The examiner's side of an ophthalmoscope head is closed by this cover, which also carries the lens wheel. Take heights from the neck's mouth and depths backward from the lamp axis. It meets the front housing at depth 6.5 and goes under a 17.2 mm ring bore at heights 12.4 to 14. Just above the ring, the housing leaves a 10.5 mm wide gap behind the neck's 10 mm collar, for the cover to fill. The wheel is 45.4 mm across and 4 mm thick, with its rim's rear face at depth 11.2, a 37.7 mm hollow behind its lens disc, a 6.2 mm bore at height 38.2 and its hub's rear face at depth 9.7; fingers must reach both edges. The examiner looks through at height 55 and reads a number at 25.7 through a magnifier with an 8.4 × 1.8 mm flange and a 6 mm dome 1.3 mm high. A pressed-in sleeve, 8.8 mm across and 3 mm long, holds the magnifier. A 5 mm wide button at height 60.2 is pressed down by a 33 mm leaf spring. Two 2.2 mm screws stand at height 69, 10 mm either side, in 4.6 mm housing bosses that reach 0.7 mm past the joint. A 29 × 12.5 mm rubber pad with a 3.6 mm stud takes 10 N from the brow. Indoor use; 40,000 a year.

Hub, guides, seats and bezel all run along one axis, so one ABS moulding can form them in a single pull. The floor is 2.4 mm thick.

The wheel turns on a 6 mm hub above a 9.4 mm seat; the hub is cored to keep its wall even. The room round the wheel is 46 mm across at the joint and breaks out through both sides, which leaves the scallops exposed to either hand.

The sight hole narrows from 6 mm at the back to 2.9 mm inside, so the eye can come close without a long tube in the way. The magnifier's bezel stands 0.2 mm above the dome and saves it from scratches.

Guides 5.2 mm apart steer the button, and two seats 28 mm apart let the spring's ends slide. The screw heads sit in 4.8 mm wells that open under the pad. The pad lies in a recess 0.5 mm deep, which takes its sideways load.

CAD program (CadQuery, mm):

```python
"""Rear cover."""

from math import radians, sqrt, tan
import cadquery as cq

WALL, DRAFT, PLAY = 1.5, 0.6, 0.1
SPLIT, FLOOR, BACK, REST = -6.5, -11.8, -14.2, -16.5  # shell joint, cover's floor and back, bumper's face
PLAN = [(15, 19.3), (16.8, 24.5), (21.1, 37.5)]  # the joint's outline turns here
FOOT_Y = 14
BEVEL = 31
FLANGE_Y, FLANGE_HALF, FLANGE_TOP, FLANGE_CORNER_Y = 53, 17.4, 76.3, 74.7
WHEEL_GAP_Y = 19.5
LIP_D, LIP_W, LIP_Y = 17, 9, 12.4  # lips under the ring
SCREW_X = 10
SCREW_Y = 69
SCREW_Z = -9.3
SCREW_D = 2.2
BOSS_D = 4.6
WELL_D = 4.8
WELL_BOSS_D = 7.2
SPIGOT = 0.7
BUMPER_W = 29
BUMPER_Y = (61, 73.5)
BUMPER_SUNK = 0.5
STUD_D = 3.6
STUD_Y = 68.5
COLLAR_D = 10
RING_D = 19.5
WHEEL_D = 45.4
WHEEL_Y = 38.2
SCALLOP_DEPTH = 0.7
LENS_CIRCLE = 16.8
HUB_D = 6
HUB_Z = -9.7
DISC_HUB_D = 9.4
PEEP_D = 4
NUMBER_R = 12.5
READOUT_D, READOUT_SEAT_D, READOUT_FLANGE = 6, 8.6, 1.8
RETAINER_D = 8.8
RETAINER_H = 3
RETAINER_TIGHT = 0.1
RETAINER_Z = REST + WALL + READOUT_FLANGE
BUTTON_W = 5
BUTTON_L = 4.3
LEAF_L = 33
LEAF_SPAN = 28
LEAF_T = 0.2
LEAF_BEND = 2
READOUT_Y = WHEEL_Y - NUMBER_R
SIGHT_Y, BUTTON_Y = WHEEL_Y + LENS_CIRCLE, WHEEL_Y + WHEEL_D / 2 - SCALLOP_DEPTH
LEAF_SEAT_Y = BUTTON_Y + BUTTON_L + LEAF_T + LEAF_L / 2 * tan(radians(LEAF_BEND / 2)) - 0.03


def block(w, y0, y1, z0, z1, x=0, taper=DRAFT):
    """A rib, pad or pocket along z, which narrows from z0 to z1."""
    foot = cq.Workplane("XY", origin=(x, (y0 + y1) / 2, z0)).rect(w, y1 - y0)
    return foot.extrude(z1 - z0, taper=taper)


def post(d, start, z, taper=0):
    """A round boss or hole from the point start to the level z, toward which it narrows."""
    return cq.Workplane("XY", origin=start).circle(d / 2).extrude(z - start[2], taper=taper)


def outline():
    """The plan of the shell joint."""
    foot, (hip, *curve) = RING_D / 2 + 0.2, PLAN
    side = (
        cq.Workplane("XY")
        .moveTo(foot, FOOT_Y)
        .lineTo(hip[0], FOOT_Y + (hip[0] - foot) * tan(radians(BEVEL)))
        .lineTo(*hip)
        .tangentArcPoint(curve[0], relative=False)
        .tangentArcPoint(curve[1], relative=False)
        .lineTo(FLANGE_HALF, FLANGE_CORNER_Y)
        .wire()
        .val()
    )
    bottom = cq.Edge.makeLine(cq.Vector(-foot, FOOT_Y, 0), cq.Vector(foot, FOOT_Y, 0))
    top = cq.Edge.makeThreePointArc(
        cq.Vector(FLANGE_HALF, FLANGE_CORNER_Y, 0),
        cq.Vector(0, FLANGE_TOP, 0),
        cq.Vector(-FLANGE_HALF, FLANGE_CORNER_Y, 0),
    )
    plan = cq.Wire.assembleEdges([bottom, *side.Edges(), top, *side.mirror("YZ").Edges()])
    plan = plan.fillet2D(2.5, cq.Workplane(obj=plan).vertices(">Y").vals())
    return cq.Workplane("XY", origin=(0, 0, SPLIT)).add(plan.translate(cq.Vector(0, 0, SPLIT))).toPending()


def cover_room():
    room = outline().offset2D(-WALL).extrude(FLOOR - SPLIT, taper=1)
    room = room.cut(cq.Workplane("XY").box(60, FLANGE_Y - 1, 40, centered=(True, False, True)))
    room = room.union(post(WHEEL_D + 0.6, (0, WHEEL_Y, SPLIT), FLOOR, 1))
    # the wheel looks out at both edges
    return room.union(block(WHEEL_D + 5, WHEEL_GAP_Y, FLANGE_Y, SPLIT, FLOOR, taper=1))


cover = outline().extrude(BACK - SPLIT, taper=1).faces("<Z").edges().fillet(1)
cover = cover.cut(cover_room())

lip_side_z = -sqrt((LIP_D / 2) ** 2 - (LIP_W / 2) ** 2)
lip = (
    cq.Workplane("XZ", origin=(0, LIP_Y, 0))
    .moveTo(-LIP_W / 2, SPLIT)
    .lineTo(-LIP_W / 2, lip_side_z)
    .threePointArc((0, -LIP_D / 2), (LIP_W / 2, lip_side_z))
    .lineTo(LIP_W / 2, SPLIT)
    .close()
    .extrude(LIP_Y - FOOT_Y - 0.5)
)
cover = cover.union(lip)
# fills the housing's gap behind the neck's collar
cover = cover.union(block(COLLAR_D + 0.3, FOOT_Y, FOOT_Y + 1.2, SPLIT, -(COLLAR_D + PLAY) / 2))

# Hub, peephole and readout bezel
cover = (
    cover.union(post(DISC_HUB_D, (0, WHEEL_Y, FLOOR), HUB_Z))
    .union(post(HUB_D, (0, WHEEL_Y, HUB_Z), SPLIT, DRAFT))
    .cut(post(HUB_D - 2.6, (0, WHEEL_Y, SPLIT), FLOOR, 1))
    .cut(post(PEEP_D + 2, (0, SIGHT_Y, BACK), FLOOR, 33))
    .union(post(READOUT_SEAT_D + 4.4, (0, READOUT_Y, BACK), REST, 15))
    .union(post(RETAINER_D + 2.6, (0, READOUT_Y, FLOOR), RETAINER_Z + RETAINER_H, DRAFT))
    .cut(post(RETAINER_D - RETAINER_TIGHT, (0, READOUT_Y, RETAINER_Z), SPLIT))
    .cut(post(READOUT_SEAT_D, (0, READOUT_Y, RETAINER_Z), REST + WALL, DRAFT))
    .cut(post(READOUT_D + 2 * PLAY, (0, READOUT_Y, FLOOR), REST))
)

# Bumper's seat, screw wells, button guides, and seats for the leaf's ends
bumper_seat = block(
    BUMPER_W + 2 * PLAY, BUMPER_Y[0] - PLAY, BUMPER_Y[1] + PLAY, BACK, BACK + BUMPER_SUNK, taper=0
)
cover = cover.cut(bumper_seat.edges("|Z").fillet(3))
cover = cover.cut(post(STUD_D, (0, STUD_Y, BACK), FLOOR))
for side in (-1, 1):
    at = (side * SCREW_X, SCREW_Y)
    guide_x = side * (BUTTON_W / 2 + PLAY + WALL / 2)
    leaf_x = side * (LEAF_SPAN + 3.4) / 2
    cover = (
        cover.union(post(WELL_BOSS_D, (*at, FLOOR), SPLIT, DRAFT))
        .union(block(WALL, BUTTON_Y + 1.2, BUTTON_Y + BUTTON_L - 0.5, FLOOR, SPLIT - 0.2, x=guide_x))
        .union(block(3.4, LEAF_SEAT_Y, LEAF_SEAT_Y + 1.2, FLOOR, SPLIT - 0.2, x=leaf_x))
        .cut(post(WELL_D, (*at, BACK), SCREW_Z, DRAFT))
        .cut(post(BOSS_D + 2 * PLAY, (*at, SPLIT), SPLIT - SPIGOT))
        .cut(post(SCREW_D + 0.2, (*at, SPLIT), SCREW_Z))
    )

result = cover
```
